Two long covers, one on each side, close the forearm of a painting robot over its belts. Each needs a seal against 60 kPa of inside air and against thinner from outside.

The covers are alike, and so are the outer edges and the screws of the milled rims they sit on. With x along the forearm's centreline, the rim's outer edge runs at ±47 mm from x = 217 to 410, then falls in nearly straight to ±39 mm at x = 552. The rear end has 44 mm corner radii and starts at x = 173; the front end has 28 mm radii and stops at x = 578. The rim is 13 mm wide, but recesses milled for the wrist drives cut into its inner edge. Near x = 520 they leave 4.5 mm on the left and 7 mm on the right; for 55 mm about x = 360 on the left and x = 300 on the right they leave 11.5 mm. M4 screws stand at (197, ±35), (252, ±40.5), (315, ±40.5), (415, ±40.5), (491, ±36) and (565, ±26). The joint closes to 0.8 mm. That makes 800 seals a year.

Outline and screws are symmetrical about the centreline, so a flat seal turned over fits the other side. One shape, and one steel-rule die, therefore serves all 800.

It is a closed loop 405 mm long and 94 mm high, and 13 mm wide all round. The screws run near the middle of that width. With 4.5 mm holes, about 4 mm of rubber is left on either side of each, so neither edge is a weak line. The screws also keep the long, limp loop in place while the cover goes on.

FKM is chosen for the thinner, and must be tried in it, as ketones swell this rubber. The sheet is 1 mm thick and is squeezed by a fifth when the joint closes to 0.8 mm. Squeezed so, it presses on the rim with at least 0.5 MPa, against 0.06 MPa of air. It therefore also seals where the rim is cut back and the seal's inner part bears on the cover alone: on the 4.5 mm beside the wrist, and on the 2.75 mm inside the right side's holes at (315, ±40.5).

CAD program (build123d, mm):

```python
"""Forearm gasket."""

import math
from collections import namedtuple
from build123d import *

def side(y, way, x=0, z=0, turn=0):
    return Plane((x, y, z), (math.cos(math.radians(turn)), 0, math.sin(math.radians(turn))), (0, way, 0))


def paired(*points):
    return [(u, s * v) for u, v in points for s in ((1, -1) if v else (1,))]


SHOULDER_X, SHOULDER_Z = 200, 280
ARM_LENGTH = 520
ROLL_Z = 135  # roll axis above the elbow axis
LEAN, RISE = 36.5, 16
ARM = Pos(SHOULDER_X, 0, SHOULDER_Z) * Rot(0, -LEAN, 0)
ELBOW = ARM * Pos(0, 0, ARM_LENGTH) * Rot(0, LEAN - RISE, 0)
FOREARM = ELBOW * Pos(0, 0, ROLL_Z)
GASKET_SHEET, GASKET = 1, 0.8  # free and squeezed
CLEAR = {2: 2.4, 3: 3.4, 4: 4.5, 5: 5.5, 6: 6.6, 8: 9, 10: 11, 16: 18}
Fixing = namedtuple("Fixing", "frame face points m length grip")
FOREARM_SIDE = [(550, 11, 28), (410, -253, 300), (217, 3, 44), (217, -3, 44), (410, 253, 300), (550, -11, 28)]
FOREARM_HALF = 56
FOREARM_RIM = 13
COVER_HOLES = paired((197, 35), (252, 40.5), (315, 40.5), (415, 40.5), (491, 36), (565, 26))
NEAR_COVER_SCREWS, FAR_COVER_SCREWS = (Fixing(FOREARM, side(way * FOREARM_HALF, way), COVER_HOLES, 4, 12, 5 + GASKET) for way in (-1, 1))


def outline(circles, inset=0):
    """The face inside an outline, drawn in by inset."""
    rounds = [(Vector(u, v), r - inset) for u, v, r in circles]
    if len(rounds) == 1:
        return Face(Wire.make_circle(rounds[0][1], Plane(rounds[0][0])))
    spans = []
    for (a, ra), (b, rb) in zip(rounds, rounds[1:] + rounds[:1]):
        angle = math.atan2((b - a).Y, (b - a).X) - math.acos((ra - rb) / (b - a).length)
        out = Vector(math.cos(angle), math.sin(angle))
        spans.append((a + out * ra, b + out * rb))
    edges = []
    for (start, end), (following, _) in zip(spans, spans[1:] + spans[:1]):
        edges += [Edge.make_line(start, end), Edge.make_tangent_arc(end, end - start, following)]
    return Face(Wire(edges))


def flat_piece(circles, thick, fixing, opening=None):
    """A piece cut from sheet, with the holes for its screws."""
    with BuildPart() as piece:
        with BuildSketch():
            add(outline(circles))
            if opening:
                add(opening, mode=Mode.SUBTRACT)
            with Locations(*fixing.points):
                Circle(CLEAR[fixing.m] / 2, mode=Mode.SUBTRACT)
        extrude(amount=thick)
    return piece.part


circles = FOREARM_SIDE
fixing = NEAR_COVER_SCREWS
opening = outline(FOREARM_SIDE, FOREARM_RIM)

result = flat_piece(circles, GASKET_SHEET, fixing, opening)
```
